An air duct on a server shroud's carrier plate, aiming fan air at an expansion card. One design must serve left and right: 20,000 a year.

Datum: plate's front edge x 0, duct centreline y 0, plate top z 0 (mm).
- Fans end at x −1.25; lid z 42; card end 111 × 40 at x 189; stay ahead of x 128.
- Close the stream across y ±58 at the front.
- Plate keepers cover y ±49.3 to ±53.3: low ones x 18.5 to 23, roof z 2.2; tall ones from stop faces x 77 to x 86.5, roof z 4.2.
- Plate windows: x 110.4 to 114.4, y ±45.5 to ±50.5. A dish in the plate, 24 across and 0.8 deep at x 111.5, y 0, makes room for a fingertip.
- Plate ribs inside, outer faces y ±44.2, 2 high. Gussets under the side walls rise forward at 30° from x 16.5. Sills at x 4 to 5.5 run out from them to y ±57 and close the front up to that slope.
- A neighbour's baffle at x 27.5 to 29.5 reaches y 49, 2.5 above the plate.
- 300 Pa inside; off by hand, under 30 N.
- Clear, V-0, 85 °C.

The card lies far behind the space allowed, so the duct has to throw its air. The roof falls in an S from 40 to 24.5 mm, which speeds the air up about 1.7 times. Clear V0 polycarbonate, injection-moulded at 2 mm, bows only about 0.16 mm across the roof at 300 Pa.

Four tabs slide forward under the keepers; rails on the rear pair fill the tall ones. Two fingers, 6 × 2 mm, carry 1.8 mm barbs that drop into the windows, with square faces against the air's push. Releasing them takes about 1.0% strain and 8 N. A bar joins them, bevelled underneath, so one fingertip does it.

The front tabs are 11 mm long, ending at x 29.5, where they plug the gap under the neighbour's baffle. The feet slope at 30° to sit over the gussets. Baffles reach y ±58 on both sides, and everything is symmetric, so a single tool makes left and right. Draft is 1.5°, and 3° at mouth and outlet, where steel shuts on steel.

The model, in CadQuery:

```python
"""Side hood. Its outer baffle reaches the plate's side edge, on the left as on the right."""

from math import radians, tan
import cadquery as cq

WALL = 2
DRAFT = 1.5
LEAN = tan(radians(DRAFT))
SHUT_DRAFT = 3  # where the mould's steel shuts on steel
END_LEAN = tan(radians(SHUT_DRAFT))  # of a hood's mouth and outlet
ROOT_R = 0.5
PLATE_W = 320
KEEPER_BACK = 17  # from a hood's outlet to the closed end of its tall keepers
SIDE_HALF, CENTRE_HALF, SIDE_HOOD_Y = 47, 34, 102
SIDE_HOOD = dict(half=SIDE_HALF, mouth=4, outlet=92, lug=18.5, ramp=16.5, roof=[(14.5, 40, 14), (33, 29.5, 35), (60, 24.5, 90)])
CENTRE_HOOD = dict(half=CENTRE_HALF, mouth=27.5, outlet=95, lug=42.5, ramp=None, roof=[(39, 36, 60), (51, 34.5, 60), (70, 35.5, 120)])
ROOF_R = 4
RAMP_SLOPE = tan(radians(30))
RAIL_H = 4
RAIL_W, RAIL_AT, RAIL_NOSE, RAIL_SLOPE = 1.2, 2.8, 3, tan(radians(15))
FINGER_L, PAD_L, PAD_H = 27, 7.5, 3
FLANGE_W, TAB_W, FINGER_W, LEAD_IN = 1.5, 4.5, 6, 0.6
LOW_TAB_L = CENTRE_HOOD["mouth"] + WALL - SIDE_HOOD["lug"]  # a side hood's tab plugs the notch in the centre hood's baffle
BARB_AT = 22
BARB_L = 3
BARB_W = 3
BARB_H = 1.8
HEEL_L, HEEL_H = 2, 0.5  # drawn into the plate: the sprung fingers press the rails up against the keepers
BAR_GAP, BAR_BEVEL = 0.5, 3
BAFFLE_GAP = 0.5  # from a baffle's top up to the roof's level
SIDE_BAFFLE_Y = PLATE_W / 2 - SIDE_HOOD_Y


def rounded_face(corners, inset=0):
    """A face through corners (x, y, radius), drawn in by inset."""
    face = cq.Face.makeFromWires(cq.Wire.makePolygon([cq.Vector(x, y, 0) for x, y, _ in corners], close=True))
    for x, y, radius in corners:
        if radius:
            corner = min(face.Vertices(), key=lambda v: (v.Center() - cq.Vector(x, y, 0)).Length)
            face = face.fillet2D(radius, [corner])
    outline = face.outerWire()
    if inset:
        outline = outline.offset2D(-inset)[0]
    return cq.Sketch().face(outline)


def tunnel(hood, inset=0):
    """A hood's outer body, or with inset the room in it, running on past both ends and under the feet."""
    roof, half = hood["roof"], hood["half"] - inset
    front, back, low, high = hood["mouth"] - 10, hood["outlet"] + 10, -10, 50
    profile = rounded_face(
        [(back, roof[-1][1], 0), *reversed(roof), (front, roof[0][1], 0), (front, low, 0), (back, low, 0)], inset
    )
    drafted = (
        cq.Workplane("YZ", origin=(-back, 0, 0))
        .polyline([(LEAN * low - half, low), (half - LEAN * low, low), (half - LEAN * high, high), (LEAN * high - half, high)])
        .close()
        .extrude(3 * back)
    )
    return (
        cq.Workplane("XZ", origin=(0, half + 5, 0))
        .placeSketch(profile)
        .extrude(2 * (half + 5))
        .intersect(drafted)
        .edges()
        .filter(lambda e: e.BoundingBox().zmin > 0 and e.BoundingBox().xlen > 0.01)
        .fillet(ROOF_R - inset)
    )


def side_outline(hood):
    """A hood's drafted ends and its foot, from the top of the mouth round to the top of the outlet."""
    mouth, outlet, ramp, top = hood["mouth"], hood["outlet"], hood["ramp"], hood["roof"][0][1]
    rise = (ramp - mouth) / (1 / RAMP_SLOPE - END_LEAN)
    toe = [(mouth - END_LEAN * rise, rise), (ramp, 0)]
    return [(mouth - END_LEAN * top, top), *toe, (outlet, 0), (outlet - END_LEAN * top, top)]


def envelope(hood):
    """All that lies between a hood's ends and over its feet."""
    outline = side_outline(hood)
    return (
        cq.Workplane("XZ", origin=(0, PLATE_W / 2, 0))
        .polyline([*outline[1:-1], *[(x - END_LEAN, z + 1) for x, z in (outline[-1], outline[0])]])
        .close()
        .extrude(PLATE_W)
    )


def fittings(hood):
    """The two tabs, the rail and the latch finger on a hood's +Y flange, and that half of the bar."""
    outlet, flange = hood["outlet"], hood["half"] + FLANGE_W
    tab, barb, tip = outlet - KEEPER_BACK + WALL, outlet + BARB_AT, outlet + FINGER_L
    finger, pad = hood["half"] - WALL + FINGER_W / 2, tip - PAD_L

    tabs = cq.Workplane("XZ", origin=(0, flange, 0))
    for start, end in ((hood["lug"], hood["lug"] + LOW_TAB_L), (tab, outlet - 1)):
        tabs = tabs.polyline([(start, 0), (end, 0), (end, WALL), (start + LEAD_IN, WALL), (start, WALL - LEAD_IN)]).close()
    part = tabs.extrude(-TAB_W)

    nose, rail_y = tab + 1.5, flange + RAIL_AT
    rail = (
        cq.Workplane("XZ", origin=(0, rail_y + RAIL_W / 2, 0))
        .polyline([
            (nose - 0.3, WALL),
            (outlet - 2, WALL),
            (outlet - 2.5, RAIL_H),
            (nose + (RAIL_H - RAIL_NOSE) / RAIL_SLOPE, RAIL_H),
            (nose, RAIL_NOSE),
        ])
        .close()
        .extrude(RAIL_W)
    )
    rail_foot = cq.selectors.BoxSelector(
        (nose - 0.5, rail_y - RAIL_W, WALL - 0.01), (outlet - 1.5, rail_y + RAIL_W, WALL + 0.01)
    )
    part = part.union(rail).edges(rail_foot).fillet(ROOT_R)

    # Finger with its barb and heel
    strip = rounded_face([(outlet - 3, 0, 0), (tip, 0, 0), (tip, PAD_H, 0.5), (pad, PAD_H, 0), (pad - 2, WALL, 1), (outlet - 3, WALL, 0)])
    part = part.union(cq.Workplane("XZ", origin=(0, finger + FINGER_W / 2, 0)).placeSketch(strip).extrude(FINGER_W))
    hook = [(barb - BARB_L, 0, 0), (barb - 1, -BARB_H, 0.5), (barb, -BARB_H, 0), (barb, 0, 0.3)]
    heel = [(tip - HEEL_L, 0, 0), (tip - HEEL_L + HEEL_H, -HEEL_H, 0), (tip - HEEL_H, -HEEL_H, 0), (tip, 0, 0)]
    catch = rounded_face([*hook, *heel, (barb, WALL / 2, 0)])
    part = part.union(cq.Workplane("XZ", origin=(0, finger + BARB_W / 2, 0)).placeSketch(catch).extrude(BARB_W))

    # Bar, bevelled under its front edge for a finger tip
    bar = rounded_face([(pad, WALL, 0), (pad + BAR_BEVEL, BAR_GAP, 0), (tip, BAR_GAP, 0), (tip, PAD_H, 0.5), (pad, PAD_H, 0)])
    return part.union(cq.Workplane("XZ", origin=(0, hood["half"], 0)).placeSketch(bar).extrude(hood["half"]))


def mouth_slab(hood, half_outline):
    """A wall behind a hood's mouth, leaning with it, from the +Y half of its outline as (y, z, corner radius)."""
    mouth, low, high = hood["mouth"], -10, 50
    back = mouth + WALL
    outline = rounded_face(half_outline + [(-y, z, radius) for y, z, radius in reversed(half_outline)])
    leaning = (
        cq.Workplane("XZ", origin=(0, PLATE_W / 2, 0))
        .polyline([(mouth - 3 * WALL, low), (back - END_LEAN * low, low), (back - END_LEAN * high, high), (mouth - 3 * WALL, high)])
        .close()
        .extrude(PLATE_W)
    )
    return cq.Workplane("YZ", origin=(mouth - 2 * WALL, 0, 0)).placeSketch(outline).extrude(4 * WALL).intersect(leaning)


hood = SIDE_HOOD
baffle_foot = [(SIDE_BAFFLE_Y, 0, 0)]

foot, one_side = side_outline(hood)[1:-1], fittings(hood)
(tip, low, _), top = baffle_foot[-1], hood["roof"][0][1] - BAFFLE_GAP

# Baffles, blended into the walls behind the mouth
part = (
    tunnel(hood)
    .union(mouth_slab(hood, [*baffle_foot, (tip - LEAN * (top - low), top, WALL)]))
    .edges()
    .filter(
        lambda e: hood["mouth"] - WALL < e.Center().x < hood["mouth"] + 2 * WALL
        and abs(e.Center().y) < hood["half"]
        and e.BoundingBox().zlen > 1
    )
    .fillet(ROOT_R)
    .intersect(envelope(hood))
)

# Foot flanges, blended into the walls
flanges = (
    cq.Workplane("XZ", origin=(0, hood["half"] + FLANGE_W, 0))
    .polyline([*foot, *[(x - END_LEAN * WALL, z + WALL) for x, z in reversed(foot)]])
    .close()
    .extrude(2 * (hood["half"] + FLANGE_W))
)
part = (
    part.union(flanges)
    .edges()
    .filter(lambda e: e.BoundingBox().xlen > WALL and abs(e.Center().y) < hood["half"] and e.Center().z < 10)
    .fillet(ROOT_R)
)

part = part.cut(tunnel(hood, WALL)).union(one_side).union(one_side.mirror("XZ"))

# Fingers blended into the walls' ends
roots = cq.selectors.BoxSelector(
    (hood["outlet"] - 0.5, -PLATE_W / 2, WALL - 0.01), (hood["outlet"], PLATE_W / 2, WALL + 0.01)
)
result = part.edges("|Y").edges(roots).fillet(1)
```
